Please close the gap at the front of a server sled, under its lowest drive bay. It is a trim piece and carries only the touch of a hand.

Datum: the sled's lower front corner, on the floor side; x back, y up, z across, in mm.
- Above the gap is the drive cage's sheet, from y 4.5 to 5.5. It has a slot through it, x 3 to 5.5 and z 20.6 to 24.6. Drive carriers slide on its upper face.
- A lid is fitted after your piece. Its side wall fills y 0 to 1 from z 27.3 on, and its inner face is at z 41.15, with a 1 mm inside bend.
- Below z 27.3 the gap is open down to y 0.
- A lever works below z 4.8.

Indoor air, flame-retardant. 40,000 a year, fitted by hand.

The lid goes on last and can hold this piece, so it needs no screw or glue. It is a PC-ABS moulding, 2.2 mm deep from front to back, that fills the gap from z 5 to 40.95.

Its underside is stepped. Up to z 27.1 it reaches y 0 and lies flush with the body. Beyond that it stops at y 1 and rests on the lid's wall, which keeps it from dropping out. A 1 mm chamfer at the far end clears the lid's bend.

A lug behind the face rises into the cage's slot with 0.05 mm of play on each side, and fixes the piece in x and z. The lug ends at y 5.5, level with the sheet's upper face, so carriers slide over it.

Four small slots, 1.6 x 2.2 mm, go through the face.

CAD program (CadQuery, mm):

```python
"""Sill."""

import cadquery as cq

THICK = 42.15
SHEET = 1
INNER = THICK - SHEET
SEAM = 27.3
SHELF_PITCH = 77.2
SHELF_Y = [5 + i * SHELF_PITCH for i in range(4)]
BAY_Z = (13.6, 31.6)
CAGE_MID = sum(BAY_Z) / 2
SILL_LUG = ((3, 5.5), (CAGE_MID - 2, CAGE_MID + 2))

top, (lug_x, lug_z) = SHELF_Y[0] - SHEET / 2, [(a + 0.05, b - 0.05) for a, b in SILL_LUG]
lug_height = lug_z[1] - lug_z[0]

body = (
    cq.Workplane("YZ")
    .polyline([
        (0, 5),
        (top, 5),
        (top, INNER - 0.2),
        (SHEET + 1, INNER - 0.2),
        (SHEET, INNER - 1.2),
        (SHEET, SEAM - 0.2),
        (0, SEAM - 0.2),
    ])
    .close()
    .extrude(2.2)
)
windows = (
    cq.Workplane("YZ")
    .pushPoints([(2.7, z) for z in (10, 16.5, 28.7, 35.2)])
    .rect(1.6, 2.2)
    .extrude(2.2)
)
neck = cq.Workplane("XY", origin=(2, 2, lug_z[0])).box(
    lug_x[0] + 1 - 2, top - 2, lug_height, centered=False
)
lug = cq.Workplane("XY", origin=(lug_x[0], 2, lug_z[0])).box(
    lug_x[1] - lug_x[0], top + SHEET - 2, lug_height, centered=False
)

result = body.cut(windows).union(neck).union(lug)
```
